Needed: the back of a welded, fluid-tight housing that holds boiling inert fluid at 240 °C in its lower part. 25 a year.

x runs from the middle, y from the cabinet's front, z from the ground.
- Inner face at y = 1206, between side walls at x = ±210.
- It stands on the tank floor, z = 370.
- At z = 1185 a removable lid with a soft gasket seals on it; the gasket's land reaches back to y = 1235. One M5 stud for the lid stands at (60, 1222).
- Two water tubes, 12 mm outside, pass at x = 200, z = 490 and 538.
- Two pipe necks with 23 mm spigots sit at x = -100, z = 388 and 558.
- A welded bracket, 380 mm wide, from z = 638 to 688, brings in 800 N, 67 mm behind the wall. The wall is cooled below that height.

The lid needs a flat land that is part of the wall, so the top edge is folded outward by 90° to y = 1235. That fold also stiffens the upper edge. The wall is 2 mm stainless steel 304, laser-cut, then TIG welded to its neighbours and passivated.

The bracket brings in 800 × 67 = 53.6 N m. If the sheet above and below shares it over 380 mm, bending is 53 600 / 2 / 253 = 106 N/mm², below the 200 or so that cool 304 bears. This should be proved on the first housing.

Holes are cut with the outline: 12.4 mm for the tubes, 23.2 mm for the necks and 5 mm for the lid's stud. The tube holes leave only 3.8 mm to the side edge, which the corner weld then backs up.

CAD program (CadQuery, mm):

```python
"""Rear wall."""

import cadquery as cq

SIDES = (-1, 1)
FILLER_AT = (-100, 558)
SIGHT_AT = (-100, 388)
WALL = 2
INSIDE_X = 210
BACK_Y = 1206
TANK_Z = 370
RIM_Z = 1185
RIM_W = 27
RIM_FRONT = 306
LID_STUDS = [(side * 226, y) for side in SIDES for y in range(305, 1191, 177)] + [(60, 293), (60, 1222)]  # the last two let the lid go on one way only
COIL_D = 12
COIL_R = 24
COIL_X = 200
COIL_Z = 490
COIL_LEVELS = (COIL_Z, COIL_Z + 2 * COIL_R)
NECK_SPIGOT = 23

LID_BACK = BACK_Y + WALL + RIM_W
REAR_STUDS = [(x, y) for x, y in LID_STUDS if abs(x) <= INSIDE_X and y >= RIM_FRONT]

back = cq.Workplane("XZ", origin=(0, BACK_Y, 0))
rim = cq.Workplane("XY", origin=(0, 0, RIM_Z))

# sheet bent at one thickness inside
wall = (
    cq.Workplane("YZ")
    .moveTo(LID_BACK, RIM_Z)
    .lineTo(BACK_Y + 2 * WALL, RIM_Z)
    .tangentArcPoint((BACK_Y, RIM_Z - 2 * WALL), relative=False)
    .lineTo(BACK_Y, TANK_Z)
    .lineTo(BACK_Y + WALL, TANK_Z)
    .lineTo(BACK_Y + WALL, RIM_Z - 2 * WALL)
    .tangentArcPoint((BACK_Y + 2 * WALL, RIM_Z - WALL), relative=False)
    .lineTo(LID_BACK, RIM_Z - WALL)
    .close()
    .extrude(INSIDE_X, both=True)
)
wall = wall.copyWorkplane(back).pushPoints([(COIL_X, z) for z in COIL_LEVELS]).hole(COIL_D + 0.4)
wall = wall.copyWorkplane(back).pushPoints([FILLER_AT, SIGHT_AT]).hole(NECK_SPIGOT + 0.2)
wall = wall.copyWorkplane(rim).pushPoints(REAR_STUDS).hole(5)

result = wall
```
